The two handle levers of a bolt cutter hinge on this bolt, and it must also make up for wear. With an ordinary spanner, from outside, the owner must be able to shift the inner lever's centre by at least 1.5 mm in all, relative to the outer lever's bores, and lock it there.

Measured from the outer lever's front seat:
- front cheek, 0 to 4.25 mm, bore 12.0 mm
- inner lever, 8.2 mm thick, bore 10.0 mm, in the slot from 4.25 to 12.75 mm
- rear cheek, 12.75 to 17.0 mm, bore 8.0 mm, in line with the front one
- a self-locking M8 nut, 9.2 mm high, tightened to 25 Nm

The front seat is 16 mm across. Tightening must not close the slot, as the inner lever turns through 115° under up to 18 kN. Greased, used outdoors, 30,000 a year.

Turning an offset journal gives the shift with nothing but a spanner. The middle of the bolt is 9.96 mm across and 0.9 mm off the axis, so half a turn moves the inner lever by 1.8 mm. The journal still passes the 12 mm bore: 4.98 + 0.9 = 5.88 mm, inside the front step's 5.98 mm radius.

Its end lands on the inside of the rear cheek. The nut therefore clamps that cheek alone, with about 25 / (0.2 × 0.008) = 16 kN, and the slot stays open. Whether this holds the setting under the worst load is to be tested.

The hexagon, 10 mm across flats, is smaller than the front bore. A 14 mm collar under it covers the bore and stands 0.2 mm clear of the seat.

It is 23MnB4, cold headed with its collar and thread rolled. The eccentric is turned, and the bolt is then hardened to class 10.9, ground and blackened.

The model, in CadQuery:

```python
"""Centre bolt. z = 0 is the collar's underside, 0.2 mm outside the outer lever's front seat; the shank runs toward -z."""

from math import radians, sqrt, tan
import cadquery as cq

PLAY = 0.04
ECCENTRIC = 0.9
FRONT_BORE, TONGUE_BORE, REAR_BORE = 12, 10, 8  # each step of the bolt passes the bore before it
FACE_STOCK = 1  # for machining
JAW_T = 8.2  # the inner lever's thickness in the slot
LEVER_T = 19
SEAT_Z = LEVER_T / 2 - FACE_STOCK
SLOT_W = JAW_T + 0.3
CENTRE_AF = 10
COLLAR_D = 14
M8 = (8, 1.25)
HEAD_H, COLLAR_H, HEAD_FILLET, SEAT_CHAMFER = 4, 1.2, 0.2, 0.3
CENTRE_BOLT_L = 28
COLLAR_Z = SEAT_Z + 0.2  # the collar stands clear, as the nut clamps the rear cheek alone against the eccentric
CENTRE_SEATS = [
    (FRONT_BORE, COLLAR_Z - SLOT_W / 2 - 0.2, 0),
    (TONGUE_BORE, COLLAR_Z + SLOT_W / 2, ECCENTRIC),
    (REAR_BORE, COLLAR_Z + SEAT_Z - 1.5, 0),
]


def hexagon(flats, height):
    """A hexagon on z = 0, with its corners chamfered on top."""
    corner = flats / sqrt(3) + 0.01
    drop = (corner - flats / 2 + 0.2) * tan(radians(30))
    blank = (
        cq.Workplane("XZ")
        .polyline([(0, 0), (corner, 0), (corner, height - drop), (flats / 2 - 0.2, height), (0, height)])
        .close()
        .revolve(360, (0, 0), (0, 1))
    )
    return cq.Workplane("XY").polygon(6, 2 * flats / sqrt(3)).extrude(height).intersect(blank)


flats = CENTRE_AF
seats = CENTRE_SEATS
thread = M8
length = CENTRE_BOLT_L
collar = COLLAR_H

bolt = cq.Workplane("XY").circle(COLLAR_D / 2).extrude(collar)
start = 0
for bore, end, offset in seats:
    seat = cq.Workplane("XY", origin=(offset, 0, -start)).circle((bore - PLAY) / 2).extrude(start - end)
    bolt = bolt.union(seat)
    start = end
bolt = bolt.faces("<Z").edges().chamfer(SEAT_CHAMFER)

shank = (
    cq.Workplane("XY", origin=(0, 0, -start))
    .circle(thread[0] / 2)
    .extrude(start - length)
    .faces("<Z")
    .edges()
    .chamfer(thread[0] / 10)
)
bolt = bolt.union(shank).union(hexagon(flats, HEAD_H).translate((0, 0, collar)))

bolt = (
    bolt.edges("%CIRCLE")
    .filter(lambda e: abs(e.Center().z) < 0.01)
    .sort(lambda e: e.radius())[0]
    .fillet(HEAD_FILLET)
)

result = bolt
```
